- Gives a toy robot grip on tables and hard floors, and keeps it quiet.
- Hub rim: 49 mm across, 49.2 at its inner edge, with six evenly spaced keys, each about 1.3 wide and 0.8 high.
- Side faces that hold it: a flange 52 across on one side and a cap 53.4 across on the other, 6.4 mm apart.
- The axle runs 27.5 mm above the floor.
- Load: about 1.2 N in running; drive 25 mN m, up to 60 when the wheel is forced.
- It must stay on when a child pulls at it, and go on by hand without glue.
- 400,000 a year.

TPE grips like rubber and can be injection moulded in a short cycle, without curing. The floor sets the diameter at 55 mm, and the two side faces set the width at 6.4 mm.

The bore is 48.6 mm, so the tyre is stretched slightly over the 49 mm rim and sits tight. Stretch alone might creep under a forced wheel, so six slots take the hub's keys. At 60 mN m the keys share about 2.4 N. The slots are 1.4 mm wide and reach 0.9 mm past the rim, which leaves 1.5 mm of tyre between a slot and the bottom of a groove.

The tread has 58 cross grooves, 0.6 mm deep, one every 3 mm. They run along the axle, which is also the way the tool opens, so the ribs need no slides. The outer edges are chamfered by 0.4 mm. The gate sits on the side that the flange hides.

The model, in build123d:

```python
"""Tyre. z runs outward along the axle from the middle of the robot; the flange is at TYRE_IN and the cap at TYRE_OUT."""

from build123d import *

TYRE_R, TYRE_IN, TYRE_OUT, TREAD_RIBS, TREAD_DEPTH, TREAD_GAP = 27.5, 35.8, 42.2, 58, 0.6, 1.3
HUB_RIM_R = 24.5
TYRE_KEYS, KEY_WIDE, KEY_HIGH = 6, 1.4, 0.9

with BuildPart() as tyre:
    with BuildSketch(Plane.XY.offset(TYRE_IN)):
        Circle(TYRE_R)
        Circle(HUB_RIM_R - 0.2, mode=Mode.SUBTRACT)
        with PolarLocations(HUB_RIM_R, TYRE_KEYS):
            Rectangle(2 * KEY_HIGH, KEY_WIDE, mode=Mode.SUBTRACT)
    extrude(amount=TYRE_OUT - TYRE_IN)
    chamfer(tyre.edges().filter_by(GeomType.CIRCLE).group_by(SortBy.RADIUS)[-1], 0.4)
    with BuildSketch(Plane.XY.offset(TYRE_IN)):
        with PolarLocations(TYRE_R, TREAD_RIBS, start_angle=180 / TREAD_RIBS):
            Trapezoid(TREAD_GAP + 0.8, 2 * TREAD_DEPTH, 70, rotation=90)
    extrude(amount=TYRE_OUT - TYRE_IN, mode=Mode.SUBTRACT)

result = tyre.part
```
